Crossbar behind the camera in a drone's stabilised mount. The roll motor turns it, and two arms that hold the camera are fixed to its ends. Datum: the roll axis, at the bar's rear face; x to the right seen from the front, z up.

- Roll motor, behind: four M2.5 threads on a 14 mm square, 9 mm pilot 2 mm long, hollow shaft of 6.5 mm.
- Arms, whose rear faces lie 8 mm ahead of the datum: M2.5 threads at x = -49, z = +-7 and x = 71.75, z = +-4. Holes for 2.5 mm dowels at x = -53.8 and 71.75, z = +-8.3.
- Two thin lead bundles go from the motor's shaft to a hole in the left arm at x = -49, z = 0.
- Travel ends at 50 degrees each way, on 4 mm pins at x = -29.5 and 43.4, z = 6.5, which point back.
- It carries up to 0.8 kg, about 70 mm ahead, and must not shiver.
- 200 a year, outdoors.

A bar that shivers blurs the picture, so stiffness for little mass decides the shape. I mill it from 6061: 132.5 long, 22 high and 8 mm deep, hollowed from the front to a 2.5 mm back wall.

The hollow is also the cable way. A trough 12.4 mm high runs along the bar, and a slot carries it on to the left arm's hole, so the leads lie inside. It sits 3.5 mm below the middle. That keeps 8.3 mm of solid metal above it, where the two stop pins are pressed in over the full 8 mm. The trough is open in front, and the camera's rear edge swings past about 6 mm ahead of it. Nothing in the bar holds the leads down, so fix them to the trough's floor with two dabs of neutral-cure silicone, or they can spring out and snag.

Round the roll axis a wider pocket, 24 x 19.4 mm, gives room for the motor's four screws, which clamp the 2.5 mm wall. A 9 mm hole centres the motor.

The ends stay at full depth for the arms' screws. Two dowels at each end set the arms' position, so the pitch axis lines up again after a repair.

The part in FreeCAD (millimetres):

```python
"""Roll bar. The brief's datum, the roll axis at the rear face, lies at x = -9, y = 62 here; the front looks toward -y."""

import math
import FreeCAD as App
import Part
from FreeCAD import Vector

CLEAR = {2: 2.4, 2.5: 2.9, 3: 3.4, 4: 4.5}
DOWEL_GRIP = 0.02
GM_SQUARE = 14
GM_WALL = 2.5
GM_PILOT = 9
GM_HOLES = [(x, y) for x in (-GM_SQUARE / 2, GM_SQUARE / 2) for y in (-GM_SQUARE / 2, GM_SQUARE / 2)]
YAW_ARM_X = (-12, 11)
YAW_LID_T = 0.91
ROLL_X, ROLL_BAR_Y, ROLL_BAR_H = -9, (54, 62), 22  # the roll axis goes through the centre of the mass that it carries
ROLL_PAD_X = ROLL_X - 12
ROLL_STOP, ROLL_PIN, ROLL_PIN_Z = 50, (4, 30), 6.5
CAMERA = (100, 42.5, 74)
CAMERA_X = 6
CAMERA_LEFT = CAMERA_X - CAMERA[0] / 2
CAMERA_PLATE_T = 3
PITCH_FACE = CAMERA_LEFT - CAMERA_PLATE_T
DRUM_X = (-65.5, PITCH_FACE - 0.6)
PITCH_CABLE_X = -58
PIVOT_ARM_X = (58.5, 67)
YOKE_SCREWS = [(x, s * z) for x, z in ((PITCH_CABLE_X, 7), (sum(PIVOT_ARM_X) / 2, 4)) for s in (-1, 1)]
YOKE_PIN, YOKE_PINS = (2.5, 6), [(x, z) for x in (DRUM_X[0] + 2.7, sum(PIVOT_ARM_X) / 2) for z in (-8.3, 8.3)]


def sin(degrees):
    return math.sin(math.radians(degrees))


def cos(degrees):
    return math.cos(math.radians(degrees))


def panel(x, y, z, width, height, radius, depth):
    """A block with rounded corners, centred on (x, z), from y toward +y."""
    block = Part.makeBox(width, depth, height, Vector(x - width / 2, y, z - height / 2))
    return block.makeFillet(radius, [e for e in block.Edges if e.BoundBox.YLength > depth / 2])


def slot(x, y, z, length, width, depth):
    r = width / 2
    a = length / 2 - r
    outline = Part.Wire([
        Part.LineSegment(Vector(x - a, y, z - r), Vector(x + a, y, z - r)).toShape(),
        Part.Arc(Vector(x + a, y, z - r), Vector(x + a + r, y, z), Vector(x + a, y, z + r)).toShape(),
        Part.LineSegment(Vector(x + a, y, z + r), Vector(x - a, y, z + r)).toShape(),
        Part.Arc(Vector(x - a, y, z + r), Vector(x - a - r, y, z), Vector(x - a, y, z - r)).toShape(),
    ])
    return Part.Face(outline).extrude(Vector(0, depth, 0))


def holes(y, spots, diameter, depth):
    """Cylinders at places (x, z), from y toward +y."""
    return [Part.makeCylinder(diameter / 2, depth, Vector(x, y, z), Vector(0, 1, 0)) for x, z in spots]


ROLL_HOLES = [(ROLL_X + x, z) for x, z in GM_HOLES]
ROLL_PINS = [(ROLL_X + s * (reach + ROLL_PIN[0] / 2 + ROLL_PIN_Z * sin(ROLL_STOP)) / cos(ROLL_STOP), ROLL_PIN_Z)
             for s, reach in ((-1, ROLL_X - ROLL_PAD_X), (1, YAW_ARM_X[1] + YAW_LID_T - ROLL_X))]

near, far = ROLL_BAR_Y
left, right, trough = DRUM_X[0], PIVOT_ARM_X[1], far - near - GM_WALL

bar = panel((left + right) / 2, near, 0, right - left, ROLL_BAR_H, 1, far - near)

pocket = panel(ROLL_X, near, 0, 24, ROLL_BAR_H - 2.6, 2.5, trough)
pocket = pocket.fuse(panel(3, near, -3.5, 100, 12.4, 2.5, trough))
pocket = pocket.fuse(slot(PITCH_CABLE_X + 7, near, 0, 20, 5.4, trough)).removeSplitter()
bar = bar.cut(pocket)

drills = holes(far - GM_WALL, ROLL_HOLES, CLEAR[2.5], GM_WALL)
drills += holes(far - GM_WALL, [(ROLL_X, 0)], GM_PILOT, GM_WALL)
drills += holes(near, YOKE_SCREWS, CLEAR[2.5], far - near)
drills += holes(near, YOKE_PINS, YOKE_PIN[0] - DOWEL_GRIP, far - near)
drills += holes(near, ROLL_PINS, ROLL_PIN[0] - DOWEL_GRIP, far - near)
for drill in drills:
    bar = bar.cut(drill)

result = bar.removeSplitter()
Part.show(result)
```
